Closes one side of a rover's twin-motor gearbox. Datum: output shaft; x to the motor, y up, z outward from the gearbox's middle. Meets the gearbox's centre part at z = 7.6.

- Brass bushes, 4.4 mm barrel, 2.2 long: at (0, 0), flange seat z = 20.2; at (-13.5, 0) and (-11.6, 7), seats z = 17.3.
- Idler pin, 3.5 mm, at x = 13.5, ending at z = 20.
- Gears of 21.7 mm on both axes. A key must reach a set screw at z = 17.6 from below.
- M3 through bolts at (-12.6, -7) and (27.3, ±7.6).
- Motor: 25 long, 20.1 high, 15.1 over flats, front at x = 31, axis z = 7.6; held without tools.
- Hangs from a vertical M3 screw at x = 8, z = 25, top face y = 11.3, carrying 24 N and, with both wheels held at stall, a twist of 0.46 N·m about the shaft.
- Encoder board on z = 24.5: 2 mm hole at x = 13, 2.2 mm tapping screw at x = 17.8.
- 2,000 a year.

So many seats in one wall call for a moulding. ABS is stiff enough and still lets a clip bend. It is drawn along the shafts, with 0.75 degrees of draft on its walls; only the mounting ear's slot needs a slide.

The wall is 1.8 mm thick with its outside at z = 22, and steps in to 17.2 beside the motor. There it runs on as an arm, 13 mm wide narrowing to 9, whose hook overlaps the motor's rear by 0.75 mm. Over about 16 mm of free length that bends the 1.95 mm arm to 0.85% strain, which ABS takes repeatedly.

The ear is 3 mm thick and at least 10 mm wide at its root: 24 N x 3 mm gives about 5 MPa, and the twist about 18 MPa in shear. At 2.5 mm the twist would give about 24 MPa, which is about where ABS yields, and leave no margin when both wheels are held at stall. A much thicker ear would bring the screw's head down onto the encoder board, which it clears by 0.35 mm. Its hole is a 4 x 3.2 mm slot across the rover, to take up error between the two sides' screws.

Two floor windows let the key in and clear the gears, whose teeth reach about 0.6 mm past the floor's inner face. Bosses outside carry the encoder board: a peg locates it and one screw holds it. Notches at the bolt seats keep the nuts from turning.

The model, in CadQuery:

```python
"""Gear case side A."""

import math
import cadquery as cq

M3_HOLE = 3.2
EDGE_BREAK = 0.3
MODULE = 0.5
SMALL_TEETH = 12
BIG_TEETH = 42
IDLER_X = MODULE * (SMALL_TEETH + BIG_TEETH) / 2
IDLER_L = 40
THRUST_H = 0.2
GEAR_FACE = 1.8
SMALL_FACE = 4.4
STEP_L = THRUST_H + GEAR_FACE + SMALL_FACE
CROWN_Z = 3
CROWN_L = 7.3
END_PLAY = 0.1
SECOND_Z = CROWN_Z + CROWN_L + END_PLAY
EYELET_SEAT, EYELET_SEAT_L, SHAFT_HOLE = 4.36, 2.4, 3.8
MOTOR_D = 20.1
MOTOR_FLATS = 15.1
MOTOR_L = 25
MOTOR_BOSS_D = 6.1
MOTOR_X = 31
MOTOR_Z = 7.6
MOTOR_PLAY = 0.1
DRAFT, SHUT_OFF = 0.75, 3.5  # of walls, and of steps where the mould's halves slide shut
CASE_TOP, CASE_BOTTOM, CASE_WALL, CASE_SIDE, CASE_WAIST = 11.3, -11.7, 1.8, 22, 17.2
SHOULDER_X = (20, 23.2)  # the side wall slants in to the motors
ROOF_X, ROOF_T = (21.6, 40), 1.5
BLOCK_X, BLOCK_Y, BULKHEAD_T = 23.6, 4.8, 1.5
FLOOR_X, WINDOWS, WINDOW_Z = -7.5, ((-4.6, 4.8), (8.7, 18.2)), (3, 18.6)  # a key reaches the gear hub's set screw through them
ARM_ROOT, ARM_TIP, ARM_X = 6.5, 4.5, (49, 58)
HOOK_Z, HOOK_LAND, FINGER_H = 14.4, 0.4, 2  # the finger tab is a cored block
FACET = ((7.4, CASE_WAIST), (CASE_TOP, 11.8))
NOSE_OUTLINE = ((-8.5, CASE_TOP), (-13.6, 8), (-15.7, 0), (-14.8, -8.2), (-9, CASE_BOTTOM))
NOSE_SEATS = [(-IDLER_X * math.cos(math.radians(a)), IDLER_X * math.sin(math.radians(a))) for a in (0, 31)]
NOSE_BOLT, CASE_BOLTS = (-12.6, -7), ((27.3, 7.6), (27.3, -7.6))
NOSE_BOLT_SEAT = 18.4
CASE_BOLT_SEAT = 15.6
BOLT_NOTCH = 5.8
NOSE_NOTCH = 2.9
BOSS_D, OUTPUT_BOSS_D, BOSS_OUT = 6.2, 7.2, 24
NOSE_GAP = (5.5, 17.3)
IDLER_SEAT = 3.55
EAR_X, EAR_T, EAR_R, EAR_BASE, EAR_SLOT_L = 8, 3, 3.4, (3, 13.6), 4
SENSOR_Z = 24.5
SENSOR_T = 1
SENSOR_PEG_X = 13
SENSOR_PEG_D = 1.8
SENSOR_SCREW_X = 17.8
SENSOR_PILOT = 1.7
SENSOR_BOSS_D = 4.4
BOLT_Y = 25


def polar(radius, degrees):
    return radius * math.cos(math.radians(degrees)), radius * math.sin(math.radians(degrees))


def prism(points, wide, narrow, neutral, lean=DRAFT):
    """Drafted, from the height of its wide end to that of its narrow end; the outline holds at the neutral height."""
    way = 1 if narrow > wide else -1
    up = cq.Vector(0, 0, 1)
    corners = [cq.Vector(x, y, 0) for x, y in points]  # counter-clockwise

    def outline(z):
        inset = way * (z - neutral) * math.tan(math.radians(lean))
        moved = []
        for i, corner in enumerate(corners):
            before = up.cross((corner - corners[i - 1]).normalized())
            after = up.cross((corners[(i + 1) % len(corners)] - corner).normalized())
            moved.append(corner + (before + after) * (inset / (1 + before.dot(after))) + up * z)
        return moved

    a, b = outline(wide), outline(narrow)
    loops = [a, b] + [[a[i - 1], a[i], b[i], b[i - 1]] for i in range(len(a))]
    faces = [cq.Face.makeFromWires(cq.Wire.makePolygon(loop, close=True)) for loop in loops]
    return cq.Workplane(obj=cq.Solid.makeSolid(cq.Shell.makeShell(faces)))


def boss(at, diameter, root, tip, lean=DRAFT):
    """A drafted round boss between two heights."""
    height = abs(tip - root)
    cone = cq.Solid.makeCone(diameter / 2, diameter / 2 - height * math.tan(math.radians(lean)), height)
    plane = cq.Plane((*at, root), (0, 1, 0), (0, 0, tip - root))
    return cq.Workplane(obj=cone.moved(cq.Location(plane)))


def cored_hole(at, diameter, parting, lean=DRAFT):
    """A through hole that widens both ways from where its two core pins meet."""
    wide = diameter + 2 * BOSS_OUT * math.tan(math.radians(lean))
    return boss(at, wide, parting - BOSS_OUT, parting, lean).union(boss(at, wide, parting + BOSS_OUT, parting, lean))


def across(points, reach=20):
    """An outline in x and z, through the whole height of the case."""
    return cq.Workplane("XZ").polyline(points).close().extrude(reach, both=True)


def box_corners(x0, x1, y0, y1):
    return [(x0, y0), (x1, y0), (x1, y1), (x0, y1)]


FLOOR_Y, ROOF_Y, FAR = CASE_BOTTOM + ROOF_T, CASE_TOP - ROOF_T, 20
GEAR_ROOM = [(-FAR, -FAR), (FLOOR_X, -FAR), (FLOOR_X, FLOOR_Y), (BLOCK_X, FLOOR_Y), (BLOCK_X, -BLOCK_Y), (MOTOR_X - BULKHEAD_T, -BLOCK_Y),
             (MOTOR_X - BULKHEAD_T, BLOCK_Y), (BLOCK_X, BLOCK_Y), (BLOCK_X, ROOF_Y), (ROOF_X[0], ROOF_Y), (ROOF_X[0], FAR), (-FAR, FAR)]
SIDE_PROFILE = [(-2 * FAR, CASE_SIDE), (SHOULDER_X[0], CASE_SIDE), (SHOULDER_X[1], CASE_WAIST), (4 * FAR, CASE_WAIST)]
WALL_INSIDE, HOOK_X = CASE_SIDE - CASE_WALL, MOTOR_X + MOTOR_L + MOTOR_PLAY
BOLT_SEATS = [(NOSE_BOLT, NOSE_BOLT_SEAT), *[(at, CASE_BOLT_SEAT) for at in CASE_BOLTS]]


def motor_room():
    length = HOOK_X - MOTOR_X + 1
    start = cq.Workplane("YZ", origin=(MOTOR_X - 1, 0, MOTOR_Z))
    flats = start.rect(2 * MOTOR_D, MOTOR_FLATS + 2 * MOTOR_PLAY).extrude(length)
    room = cq.Workplane("YZ", origin=(MOTOR_X - 1, 0, MOTOR_Z)).circle(MOTOR_D / 2 + MOTOR_PLAY).extrude(length).intersect(flats)
    lean = MOTOR_Z * math.tan(math.radians(DRAFT))
    room = room.cut(across([(MOTOR_X + lean, -MOTOR_Z), (MOTOR_X - lean, MOTOR_Z), (MOTOR_X + lean, 3 * MOTOR_Z), (0, 3 * MOTOR_Z), (0, -MOTOR_Z)]))
    # centres the motor's boss
    centring = cq.Workplane("YZ", origin=(MOTOR_X, 0, MOTOR_Z)).circle(MOTOR_BOSS_D / 2 + MOTOR_PLAY / 2).extrude(-(BULKHEAD_T + 0.5))
    return room.union(centring)


def nose_corner(reach):
    """The corner of the case round the nose bolt, up to two flats of a hexagon at this distance."""
    (x, y), corner = NOSE_BOLT, reach / math.cos(math.radians(30))
    return [(-2 * FAR, -2 * FAR), (x + reach, -2 * FAR), (x + reach, y + corner / 2), (x, y + corner), (-2 * FAR, y + corner)]


def side_case_body():
    """A side of the case before its notches and holes: the wall, with roof, floor and bosses standing inward from it."""
    arm = [(ROOF_X[1], -ARM_ROOT), (ARM_X[0], -ARM_TIP), (ARM_X[1], -ARM_TIP), (ARM_X[1], ARM_TIP), (ARM_X[0], ARM_TIP), (ROOF_X[1], ARM_ROOT)]
    room = (
        prism(GEAR_ROOM, 0, WALL_INSIDE, WALL_INSIDE)
        .cut(across([(x - 1, z - CASE_WALL) for x, z in SIDE_PROFILE] + [(4 * FAR, 2 * FAR), (-2 * FAR, 2 * FAR)], 2 * FAR))
        .cut(prism(nose_corner(NOSE_NOTCH + 2), CASE_SIDE, NOSE_GAP[1], CASE_SIDE))
    )
    case = (
        prism([*NOSE_OUTLINE, (ROOF_X[1], CASE_BOTTOM), *arm, (ROOF_X[1], CASE_TOP)], CASE_SIDE, MOTOR_Z, CASE_SIDE)
        .cut(across([*SIDE_PROFILE[1:], (4 * FAR, 2 * FAR), (SHOULDER_X[0], 2 * FAR)]))
        .cut(room)
    )
    for x0, x1 in WINDOWS:
        case = case.cut(prism(box_corners(x0, x1, -FAR, FLOOR_Y + 1), 0, WINDOW_Z[1], WINDOW_Z[1]))
    case = case.cut(motor_room())
    # the hook that snaps behind the motor, with its lead-in
    case = case.cut(across([(HOOK_X - 1, 0), (HOOK_X - 1, HOOK_Z), (HOOK_X + HOOK_LAND, HOOK_Z), (HOOK_X + HOOK_LAND + 3, HOOK_Z + 2.2), (HOOK_X + HOOK_LAND + 3, 0)]))
    for seat in NOSE_SEATS:
        case = case.union(boss(seat, BOSS_D, CASE_SIDE, NOSE_GAP[1]))
    case = case.union(boss(NOSE_BOLT, BOSS_D, CASE_SIDE, MOTOR_Z))
    return case.union(boss((IDLER_X, 0), BOSS_D, WALL_INSIDE, SECOND_Z + STEP_L + END_PLAY))


def side_case_notches():
    """What is taken from the outside: the seats of the bolts' heads and nuts, and the facets along the motor."""
    (y0, z0), (y1, z1) = FACET
    facets = cq.Workplane("YZ", origin=(MOTOR_X, 0, 0))
    for s in (-1, 1):
        facets = facets.polyline([(s * (2 * y0 - y1), 2 * z0 - z1), (s * (2 * y1 - y0), 2 * z1 - z0), (s * 2 * FAR, 2 * z1 - z0), (s * 2 * FAR, 2 * z0 - z1)]).close()
    facets = facets.extrude(3 * FAR).intersect(prism(box_corners(MOTOR_X + 0.3, 4 * FAR, -2 * FAR, 2 * FAR), CASE_SIDE, 0, CASE_WAIST, SHUT_OFF))
    slots = (
        cq.Workplane("XY", origin=(0, 0, CASE_BOLT_SEAT))
        .pushPoints([(x, y + math.copysign(4.65, y)) for x, y in CASE_BOLTS])
        .slot2D(10 + BOLT_NOTCH, BOLT_NOTCH, 90)
        .extrude(3, taper=-SHUT_OFF)
    )
    return facets.union(prism(nose_corner(NOSE_NOTCH), BOSS_OUT, NOSE_BOLT_SEAT, NOSE_BOLT_SEAT, SHUT_OFF)).union(slots)


def make_gear_case_side_a():
    case = side_case_body().cut(side_case_notches())
    for seat in NOSE_SEATS:
        case = case.union(boss(seat, BOSS_D, CASE_SIDE, BOSS_OUT))
    case = case.union(boss((0, 0), OUTPUT_BOSS_D, CASE_SIDE, BOSS_OUT))
    case = case.edges(">Z").chamfer(EDGE_BREAK)
    case = (
        case.union(boss((SENSOR_SCREW_X, 0), SENSOR_BOSS_D - 0.2, CASE_SIDE, SENSOR_Z))
        .union(boss((SENSOR_PEG_X, 0), SENSOR_BOSS_D - 1, CASE_SIDE, SENSOR_Z))
        .union(boss((SENSOR_PEG_X, 0), SENSOR_PEG_D, SENSOR_Z, SENSOR_Z + SENSOR_T - END_PLAY))
        .union(prism(box_corners(ARM_X[0], ARM_X[1] - 0.3, 0.3 - ARM_TIP, ARM_TIP - 0.3), CASE_WAIST, CASE_WAIST + FINGER_H, CASE_WAIST))
        .cut(prism(box_corners(ARM_X[0] + 1.5, HOOK_X - 0.5, 1.8 - ARM_TIP, ARM_TIP - 1.8), HOOK_Z, CASE_WAIST - 0.1, CASE_WAIST))
    )
    # the ear
    left, right = [(EAR_X + x, BOLT_Y + z) for x, z in (polar(EAR_R, 150), polar(EAR_R, 35))]
    ear = (
        cq.Workplane("XZ", origin=(0, CASE_TOP, 0))
        .moveTo(*left)
        .lineTo(EAR_BASE[0], CASE_SIDE)
        .lineTo(EAR_BASE[1], CASE_SIDE)
        .lineTo(*right)
        .threePointArc((EAR_X, BOLT_Y + EAR_R + 0.2), left)
        .close()
        .extrude(EAR_T)
    )
    ear_slot = cq.Workplane("XZ", origin=(EAR_X, CASE_TOP, BOLT_Y)).slot2D(EAR_SLOT_L, M3_HOLE, 90).extrude(EAR_T)
    case = case.union(ear).cut(ear_slot)
    case = case.cut(cq.Workplane("XY").circle(EYELET_SEAT / 2).extrude(BOSS_OUT))
    case = case.cut(cq.Workplane("XY").pushPoints(NOSE_SEATS).circle(EYELET_SEAT / 2).extrude(NOSE_GAP[1] + EYELET_SEAT_L))
    for seat in NOSE_SEATS:
        case = case.cut(cored_hole(seat, SHAFT_HOLE, CASE_SIDE, 2 * DRAFT))
    for at, seat in BOLT_SEATS:
        case = case.cut(cored_hole(at, M3_HOLE, seat))
    case = case.cut(cq.Workplane("XY", origin=(IDLER_X, 0, 0)).circle(IDLER_SEAT / 2).extrude(IDLER_L / 2 + 2 * END_PLAY))
    return case.cut(cq.Workplane("XY", origin=(SENSOR_SCREW_X, 0, SENSOR_Z)).circle(SENSOR_PILOT / 2).extrude(WALL_INSIDE - SENSOR_Z))


result = make_gear_case_side_a()
```
